A vacuum pump of 0.75 litres is emptied and baked through this tube, then shut for shipping by squeezing the tube closed. The customer later removes it with the blank flange that carries it, so it works once.

From the blank's outer face, the socket for the tube is 14.1 mm across and 8 mm deep, for a furnace-brazed joint. Bolt heads stand 5.6 mm high in a ring, leaving a clear circle of about 46 mm for the jaws. The jaws can flatten metal but cannot cut off a tail, so what they close is the tube's end. The seal must hold ultra-high vacuum against 1 bar with no cap or filler. It is closed in the vacuum oven. Make 400 a year.

Clean, soft copper welds to itself when squeezed hard, so the tube needs no filler. Oxygen-free copper stands the furnace, and the braze heat anneals it ready for the jaws.

It is sawn from 14 mm tube with a 1 mm wall. The 12 mm bore passes about 4 L/s of air in molecular flow, ample for 0.75 litres. The lower 8 mm fills the socket with 0.05 mm a side for the braze.

The shape given is the pinched one. The first 4 mm above the blank stay round, so the squeeze does not work the brazed joint. The tube then flattens and widens to 21.6 mm, well inside the ring of bolts. The bore closes 23.4 mm up. From there to the tip at 25.5 mm the two walls are one, thinning from 2.2 to 0.6 mm. That band is the seal. Its tightness has to be leak tested.

The model, in CadQuery:

```python
"""Pinch-off tube. As pinched: the jaws flatten the tube and cold-weld its tip."""

import cadquery as cq

CF40_SOCKET = 8
TUBE_D, TUBE_WALL, TUBE_ROUND = 14, 1, 4
FLARE = [(TUBE_ROUND, TUBE_D, TUBE_D), (11, 16, 11.5), (18.5, 19.5, 6)]
PINCH_SHUT, PINCH_TIP = (23.4, 21, 2.2), (25.5, 21.6, 0.6)


def section(z, width, thick):
    if width == thick:
        wire = cq.Wire.makeCircle(width / 2, cq.Vector(0, 0, 0), cq.Vector(0, 0, 1))
    else:
        half = (width - thick) / 2
        spine = cq.Wire.makePolygon(
            [cq.Vector(-half, 0, 0), cq.Vector(0, 0, 0), cq.Vector(half, 0, 0)]
        )
        outline = spine.offset2D(thick / 2)[0]
        # one edge per straight side
        wire = cq.Face.makeFromWires(outline).clean().outerWire()
    return wire.moved(cq.Location(cq.Vector(0, 0, z)))


def pinched(inset, tip):
    body = (
        cq.Workplane("XY")
        .workplane(offset=-CF40_SOCKET)
        .circle((TUBE_D - inset) / 2)
        .extrude(CF40_SOCKET + TUBE_ROUND)
    )
    for sections in (FLARE, [FLARE[-1], tip]):
        wires = [section(z, width - inset, thick - inset) for z, width, thick in sections]
        body = body.union(cq.Workplane(obj=cq.Solid.makeLoft(wires)))
    return body


result = pinched(0, PINCH_TIP).cut(pinched(2 * TUBE_WALL, PINCH_SHUT))
```
